- It hangs under the table of a linear stage and ties the lead screw's nut to it.
- Datum: the screw's axis and the face that the nut's flange bears on.
- Nut: a spigot 12.96 mm across and 11 mm long enters from that face and must be centred. Two M2.5 screws at x = ±10.5, level with the axis, reach 5 mm in.
- Table: a flat seat 9 mm above the axis, with 4.5 mm holes at x = ±9.5, 12 mm behind the face. M4 screws reach 7 mm in.
- The lead screw, 9.53 mm across, passes right through.
- Room: a channel 28.5 mm wide, bolt heads 9 mm below the axis, 22 mm behind the face.
- Load: 75 N in service, 380 N in a crash, either way along the screw.
- 200 a year, indoors.

The nut must sit true to the screw, so its face and a 13 mm H7 bore are cut in one clamping. The spigot fits with 0.04 mm of play. The bracket is a milled 6061-T6 block, anodised.

It is 27 mm wide, which leaves 0.75 mm each side in the channel. It ends 8.2 mm below the axis, 0.8 mm above the bolt heads. At 18 mm long it stays inside the 22 mm available.

In a crash 380 N acts 9 mm below the seat, a moment of 3.4 N m. The M4 screws are 6 mm from the rear edge, so together they hold 570 N, or 285 N each, which is little for M4. Their threads are 8.5 mm deep and pass beside the bore with 1 mm of wall. The table's 4.5 mm holes let the bracket settle sideways before it is tightened.

The model, in CadQuery:

```python
"""Nut bracket. The screw's axis is z; the nut's flange lies on z = 0, and the block behind it, toward -z. Up, toward the table, is -y."""

import cadquery as cq

PITCH = {2: 0.4, 2.5: 0.45, 3: 0.5, 4: 0.7, 6: 1}
EDGE = 0.5  # lead-in of the bore
AXIS_H = 18  # the screw's axis; each height (_H) is measured up from the stage's mounting face
POCKET_H = 27
BRACKET_SCREW_X, BRACKET_SCREW_Y = 9.5, -40
BRACKET_W, BRACKET_L, BRACKET_LOW_H = 27, 18, 9.8  # passes over the heads of M6 cap screws in the channel
BRACKET_FACE_Y, BRACKET_THREAD, BRACKET_BORE = -28, 8.5, 13
NUT_SCREW_X = 10.5
NUT_SCREW_THREAD = 7
SIDES = (-1, 1)
BRACKET_HOLES = [(s * BRACKET_SCREW_X, BRACKET_SCREW_Y - BRACKET_FACE_Y) for s in SIDES]
NUT_HOLES = [(s * NUT_SCREW_X, 0) for s in SIDES]


def drill_depth(d, thread):
    """A blind tapped hole is drilled three pitches past its thread."""
    return thread + 3 * PITCH[d]


def tapped(body, points, d, thread):
    """A blind tapped hole down from each point of the current workplane."""
    return (
        body.pushPoints(points)
        .hole(d, thread)
        .pushPoints(points)
        .hole(d - PITCH[d], drill_depth(d, thread))
    )


bracket = (
    cq.Workplane("XY")
    .moveTo(0, AXIS_H - (POCKET_H + BRACKET_LOW_H) / 2)
    .rect(BRACKET_W, POCKET_H - BRACKET_LOW_H)
    .extrude(-BRACKET_L)
    .moveTo(0, 0)
    .hole(BRACKET_BORE)  # H7: it centres the nut's spigot
    .edges("%CIRCLE and >Z")
    .chamfer(EDGE)
)
bracket = tapped(bracket, NUT_HOLES, 2.5, NUT_SCREW_THREAD)

table_face = cq.Workplane("XZ", origin=(0, AXIS_H - POCKET_H, 0))
bracket = tapped(bracket.copyWorkplane(table_face), BRACKET_HOLES, 4, BRACKET_THREAD)

result = bracket
```
